Each wheel of a small indoor robot is steered by its own servo through a short straight rod. You are designing the bar between the two bought rod ends.

From the rod's midpoint, the ball centres lie 32.5 mm to each side. A rod end measures 14 mm from its ball centre to its open end, and has an M3 × 0.5 thread 8 mm deep. The distance between balls should come right without adjustment, since the steering's zero is stored electronically.

The servo's overload clutch limits the push or pull to 110 N. There are four rods in a robot, so 600 a year.

To get the length right without adjustment, each rod end must screw up against a shoulder. The balls are 65 mm apart and the rod ends take 14 mm each, which leaves a body of 37 mm between shoulders.

The body is 4 mm bright bar, the next common size above the M3 thread, so it gives a 0.5 mm shoulder without turning the whole length. Each threaded end is 7 mm long and stops 1 mm short of the rod end's thread depth. A 2.2 mm undercut behind the thread lets the rod end seat squarely.

That undercut is the weakest section: 110/(π × 2.2²/4) = 29 MPa, which is low for brass. C360 threads cleanly on a lathe and needs no finish indoors.

CAD program (CadQuery, mm):

```python
"""Steering rod."""

import cadquery as cq

ROD_L = 65
ROD_END_L = 14
ROD_D, ROD_THREAD = 4, 7
ROD_HALF = ROD_L / 2 - ROD_END_L
ROD_TIP = [(1.1, ROD_HALF + ROD_THREAD), (1.5, ROD_HALF + ROD_THREAD - 0.4), (1.5, ROD_HALF + 1.1), (1.1, ROD_HALF + 1.1), (1.1, ROD_HALF), (ROD_D / 2 - 0.2, ROD_HALF), (ROD_D / 2, ROD_HALF - 0.2)]


def half_section(outside):
    """The section of a turned piece, from (radius, z) along its outside."""
    return cq.Workplane("XZ").polyline([(0, outside[0][1]), *outside, (0, outside[-1][1])]).close()


link = half_section([(r, -z) for r, z in ROD_TIP] + ROD_TIP[::-1]).revolve(360, (0, 0), (0, 1))

result = link
```
